- Carries the pull of a toothed belt to a gripper's sliding plate.
- Datum: the plate's inner face, the belt's centre line, and the belt's back.
- At the plate: two M6 screws come through it, 16 mm apart, 62 mm to the side of the belt and 6 mm above the belt's back. They reach 14.5 mm into this part.
- At the belt: a clamp plate 36 mm long, centred 151 mm from the sliding plate, grips the belt from below. Its two M6 threads stand 18 mm to each side of the belt's centre line.
- Between them the part passes a slot in a sheet wall, 36 mm from the belt's centre line. The part travels 150 mm along the slot with the sliding plate. The slot leaves 16 mm of height, and 21 mm beyond the clamp's middle at each end of this stroke.
- Pull: at worst 440 N along the belt, both ways.
- Both belt runs are served, one of them upside down. 80 a year.

Belt and screws are 62 mm apart sideways and 151 mm lengthwise, so the part is a flat L. It is laser-cut from 12 mm 6061 plate. That puts the end screws in the middle of the thickness, with 3 mm of metal on each side of the thread, and leaves 2 mm above and below in the slot.

The long leg is 32 mm wide. The offset pull bends it with 440 x 62 = 27 N m, which gives 27,300 / (12 x 32² / 6) = 13 MPa. Together with the pull itself, this moment puts about 1.2 kN on one end screw, which an M6 bears easily.

The foot is 36 mm wide, like the clamp, and clears the slot's ends by 3 mm. It has two 6.6 mm holes. The inner corner has a radius of 4 mm, where the bending turns. The M6 threads in the end are 16 mm deep. The part is flat and plain on both faces, so it also serves the other run turned over.

The model, in CadQuery:

```python
"""Belt arm, where it sits in the gripper: the sliding plate's inner face lies at x = 303, the belt's centre line at y = -347, and the belt's back at z = -42.5."""

import cadquery as cq

CLEAR = {4: 4.5, 5: 5.5, 6: 6.6, 8: 9, 10: 11, 12: 13.5, 16: 17.5, 20: 22}
PITCH = {4: 0.7, 5: 0.8, 6: 1, 8: 1.25, 10: 1.5, 12: 1.75, 16: 2, 20: 2.5, 24: 3}
PLAY = 0.05


def both(size, middle=0):
    return (middle - size, middle + size)


GRIPPER_W = 770
BEAM_W = 76
BEAM_OUT, BEAM_IN = -GRIPPER_W / 2, BEAM_W - GRIPPER_W / 2
BELT_Y = (BEAM_OUT + BEAM_IN) / 2
BELT_Z = -76
PULLEY_R = 31
BELT_T = 2.5
SLIDE_X = 303
CLAMP_X, CLAMP_L, CLAMP_SPAN, BELT_ARM_T, BELT_ARM_Y, BELT_ARM_W = 152, 36, 18, 12, -285, 32
BELT_ARM_Z = BELT_Z + PULLEY_R + BELT_T + PLAY
BELT_ARM_MID = BELT_ARM_Z + BELT_ARM_T / 2
CLAMP_SCREWS = [(CLAMP_X, y) for y in both(CLAMP_SPAN, BELT_Y)]
BELT_ARM_SCREWS = [(y, BELT_ARM_MID) for y in both(8, BELT_ARM_Y)]

(x0, x1), (y0, y1), tip = both(CLAMP_L / 2, CLAMP_X), both(BELT_ARM_W / 2, BELT_ARM_Y), BELT_Y - CLAMP_SPAN - 9
points = [(x0, y1), (x0, tip), (x1, tip), (x1, y0), (SLIDE_X, y0), (SLIDE_X, y1)]
arm = (
    cq.Workplane("XY", origin=(0, 0, BELT_ARM_Z))
    .polyline(points)
    .close()
    .extrude(BELT_ARM_T)
    .edges(cq.selectors.NearestToPointSelector((x0, y1, BELT_ARM_MID)))
    .fillet(10)
    .edges(cq.selectors.NearestToPointSelector((x1, y0, BELT_ARM_MID)))
    .fillet(4)
)

# Clearance holes for the clamp's screws
arm = (
    arm.copyWorkplane(cq.Workplane("XY", origin=(0, 0, BELT_ARM_Z + BELT_ARM_T)))
    .pushPoints(CLAMP_SCREWS)
    .hole(CLEAR[6], BELT_ARM_T)
)

# Threads 16 deep, with their core holes drilled three pitches further
arm = (
    arm.copyWorkplane(cq.Workplane("YZ", origin=(SLIDE_X, 0, 0)))
    .pushPoints(BELT_ARM_SCREWS)
    .hole(6, 16)
    .pushPoints(BELT_ARM_SCREWS)
    .hole(6 - PITCH[6], 16 + 3 * PITCH[6])
)

result = arm
```
